A scrubbing roller turns at 900 rpm in water and detergent and is pulled off endwise by hand for cleaning. The spindle wanted here carries its undriven end. Measured inward from the outer face of the bearings, two 6001 bearings (12 x 28 x 8 mm) fill the first 16 mm. A lip seal for a 15 mm shaft lies from 16.3 to 23.3 mm, and the housing ends at 25.5 mm. The roller's socket has a 15.2 mm bore between 29.5 and 43.6 mm, with a cross slot 5.2 mm wide and 30 mm long, open towards the bearings and ending at 40.2 mm. The spindle must turn with the roller and stay in its bearings when the roller is off. Allow 60 N of side load. Annual quantity: 2,000.

Bearings and seal set the diameters; strength does not. With 60 N at the cross slot, 25 mm from the inner bearing's middle, a 12 mm shaft sees about 9 MPa.

It is turned from 303 stainless bar, which resists the detergent and cuts freely. The 12 mm seat runs 16 mm under the bearings to a 14 mm shoulder, which then slopes up to 15 mm, so the seal's lip slides on without being cut. A circlip in an 11.5 mm groove holds the outer side, and the spindle cannot leave with the roller.

The 15 mm part runs on to 43 mm and enters the socket with 0.2 mm of play. A 5 mm cross hole at 37 mm takes a solid pin, 5 x 28 mm and grooved only at its middle, that drops into the roller's slot, with 0.7 mm left at its end. A slotted spring pin will not do: outside the hole its ends open again towards their free 5.4 mm or more, and can jam in the 5.2 mm slot. Chamfers at both ends help the roller and the bearings on. The whole spindle is 46 mm long.

The model, in FreeCAD:

```python
"""Idle spindle. z = 0 is the bearings' outer face and z points outward, so a place measured inward has a negative z."""

import FreeCAD as App
import Part
from FreeCAD import Vector

BEARING, SEAL = (12, 28, 8), (15, 26, 7)  # 6001-2RS and a DIN 3760 lip seal: bore, outside, width
SPINDLE_IN = 43
SPINDLE_PIN = 37
X = Vector(1, 0, 0)
Z = Vector(0, 0, 1)


def peg(start, way, d, length):
    """A cylinder."""
    return Part.makeCylinder(d / 2, length, Vector(*start), way)


def turned(profile):
    """A round body from its half section (diameter, z)."""
    points = [Vector(d / 2, 0, z) for d, z in profile]
    face = Part.Face(Part.makePolygon(points + points[:1]))
    return Part.makeSolid(face.revolve(Vector(0, 0, 0), Z, 360).Shells[0])


def spindle_profile(end):
    """From the outer end inward; z = 0 is the bearings' outer face."""
    return [
        (BEARING[0] - 1, end),
        (BEARING[0], end - 0.5),
        (BEARING[0], -2 * BEARING[2]),
        (SEAL[0] - 1, -2 * BEARING[2]),
        (SEAL[0], -2 * BEARING[2] - 1),
        (SEAL[0], 1 - SPINDLE_IN),
        (SEAL[0] - 2, -SPINDLE_IN),
    ]


end = 3

shaft = turned([(0, end), *spindle_profile(end), (0, -SPINDLE_IN)])
shaft = shaft.cut(peg((0, 0, 0), Z, 13, 1.1).cut(peg((0, 0, 0), Z, 11.5, 1.1)))  # DIN 471 groove
shaft = shaft.cut(peg((-10, 0, -SPINDLE_PIN), X, 5, 20))  # driving pin

result = shaft.removeSplitter()
Part.show(result)
```
